Four long screws hold a sealed servo motor together from end to end. 10,000 are needed a year.

- Thread at the far end: blind M3 in cast aluminium, tapped 5.8 mm deep.
- From the mouth of that thread to the seat under the head: 100 mm, all of it aluminium housing.
- Holes on the way: 3.7 mm, then 3.4 mm near the head.
- Head: sits in a notch with 3.35 mm radius, with 6 mm of height before the next joint. The tool comes from behind.
- Together the four must pass 6.6 N·m from housing to flange by friction, at a radius of about 33 mm.
- The joints must stay shut with the housing anywhere from −20 to 80 °C.

At a friction of 0.15 each screw must press with 6.6 / (4 × 0.15 × 0.033) = 333 N. I plan on 1.5 kN, which puts about 300 MPa in the thread's 5.03 mm².

Temperature moves that figure. Aluminium grows more than steel, so at 80 °C the tension rises by up to 140 MPa, and at −20 °C it falls by about 90 MPa. Both ends are safe for hardened 23MnB4.

The length is 105 mm: 100 mm of housing and 5 mm of thread in the casting, which stays clear of the end of the tapped hole. Standard M3 cap screws aren't made so long, so these are cold headed, rolled and hardened, which 10,000 a year can carry.

The thread is 12 mm long. The rest of the shank keeps the blank's diameter of about 2.7 mm and passes freely through the holes. The head is 5.5 mm across and 3 mm high with a 2.5 mm hexagon socket, so it fits the notch and any common key.

CAD program (CadQuery, mm):

```python
"""Tie screw A."""

import math
import cadquery as cq

TIE = 3
TIE_LENGTH = 105
PITCH = 0.5
CAP_HEAD = 5.5
HEX_KEY = 2.5
SOCKET, TIE_THREAD = 0.55, 4  # in diameters


def tie_blank():
    """The shank, on which the thread is rolled."""
    return round(TIE - 0.65 * PITCH, 2)


def tie_head():
    """Corners (r, z) from the shank to the top."""
    shank, head = tie_blank() / 2, CAP_HEAD / 2
    return [(shank, -0.2), (shank + 0.2, 0), (head, 0), (head, 0.9 * TIE), (head - 0.1 * TIE, TIE), (0, TIE)]


def make_tie_screw():
    """Longer than ISO 4762 goes, with its head."""
    r, shank, tip = TIE / 2, tie_blank() / 2, -TIE_LENGTH
    thread_end = tip + TIE_THREAD * TIE
    screw = (
        cq.Workplane("XZ")
        .polyline([(0, tip), (r, tip), (r, thread_end), (shank, thread_end), *tie_head()])
        .close()
        .revolve(360, (0, 0, 0), (0, 1, 0))
    )
    socket = (
        cq.Workplane("XY", origin=(0, 0, TIE))
        .polygon(6, HEX_KEY / math.cos(math.radians(30)))
        .extrude(-SOCKET * TIE)
    )
    return screw.cut(socket)


result = make_tie_screw()
```
